A track roller turns on two ball bearings, and this part is the fixed axle through them. The datum is the roller's middle. The bearings have a 20 mm bore and sit with their centres 48 mm to each side. The axle is carried in 20.3 mm holes in two steel walls, 5 mm thick, whose inner faces are 63 mm from the middle.

Shields, inner rings and a spacer fill the 126 mm between the walls exactly. This stack has to be clamped from outside so that the inner rings can't turn. Nothing may stand more than 15 mm beyond a wall.

The worst load is 5.4 kN on one tread, 44 mm off the middle. Mud and water reach the ends. Quantity: 2,800 a year.

The clamping decides the length. The axle is 135 mm long and ends 0.5 mm inside each wall's outer face. An M12 flange bolt at each end therefore presses on the wall and squeezes the stack, not the axle. The threads are 22 mm deep, enough for bolts 20 mm long.

A bolt's full thread stops up to three pitches, 5.25 mm, short of its head. In a thread that began at the axle's end, 0.5 mm under the flange, the bolt would jam and leave the stack loose. The mouth of each thread is therefore bored out to 13 mm, 5 mm deep, and the thread begins 5.5 mm under the flange; 14.5 mm of the bolt still engages.

With the load on one tread, the nearer bearing takes about 5.2 kN and the nearer wall 4.5 kN. The wall's middle is 17.5 mm from the bearing's, so the bending moment is 79 N m. The tapped hole reaches under the bearing; the hollow section there, 20 over 12 mm, has 683 mm3 and sees 116 MPa. C45 bears that without hardening.

I start from bright bar of 21 mm, face, bore and tap the ends, and grind it centreless to 19.99 mm, so the bearings slide on. A 1 mm lead-in at each end helps it through walls and rings.

The model, in build123d:

```python
"""Axle."""

import math
from build123d import *

Z = Vector(0, 0, 1)
PITCH = {3: 0.5, 4: 0.7, 5: 0.8, 6: 1, 8: 1.25, 10: 1.5, 12: 1.75, 16: 2, 20: 1.5}  # ISO metric coarse; M20 x 1.5 is the port thread of ISO 9974


def both_ends(half):
    """The whole of a run of points that is symmetric in its second number."""
    return list(half) + [(p[0], -p[1], *p[2:]) for p in half[::-1]]


def eased(corners, radii, closed=True):
    """A wire of straights with an arc of the given radius at each corner."""
    stops, edges = [], []
    for a, b, c, r in zip(corners[-1:] + corners, corners, corners[1:] + corners[:1], radii):
        back, on = (a - b).normalized(), (c - b).normalized()
        half = math.radians(back.get_angle(on)) / 2
        reach = r / math.tan(half) if r else 0
        stops.append((b + back * reach, b + on * reach))
        if r:
            edges.append(Edge.make_three_point_arc(stops[-1][0], b + (back + on).normalized() * (r / math.sin(half) - r), stops[-1][1]))
    edges += [Edge.make_line(p[1], q[0]) for p, q in zip(stops, stops[1:] + stops[:closed]) if (p[1] - q[0]).length > 1e-6]
    return Wire(edges)


def outline(points, radius=0):
    """A face from corners (u, v) or (u, v, radius)."""
    face = Face(eased([Vector(p[:2]) for p in points], [p[2] if len(p) > 2 else radius for p in points]))
    return face if face.normal_at().Z > 0 else -face


def turned(profile, at=(0, 0, 0), way=Z):
    """Revolves corners (diameter, length) about an axis."""
    half = Plane(at, z_dir=way) * (Plane.XZ * outline([(d / 2, *rest) for d, *rest in profile]))
    revolve(half, Axis(at, way))


def round_piece(profile):
    with BuildPart() as piece:
        turned(profile)
    return piece.part


BEARING_BORE = 20
AXLE_D = BEARING_BORE - 0.01
BEAM_IN = 63
BEAM_T = 5
BEAM_OUT = BEAM_IN + BEAM_T
AXLE_HALF = BEAM_OUT - 0.5  # the axles bear in the walls, and end short of their outer faces so that the bolts clamp the rings
AXLE_THREAD = 22
AXLE_MOUTH = (13, 5)  # bored out, as a bolt's full thread stops up to three pitches short of its head
diameter = AXLE_D
half = AXLE_HALF
thread = 12
depth = AXLE_THREAD
mouth, mouth_deep = AXLE_MOUTH

end = [(diameter, half - 1), (diameter - 2, half), (mouth, half), (mouth, half - mouth_deep), (thread, half - mouth_deep), (thread, half - depth), (thread - PITCH[thread], half - depth),
       (thread - PITCH[thread], half - depth - 5), (0, half - depth - 5 - 0.3 * (thread - PITCH[thread]))]

result = round_piece(both_ends(end))
```
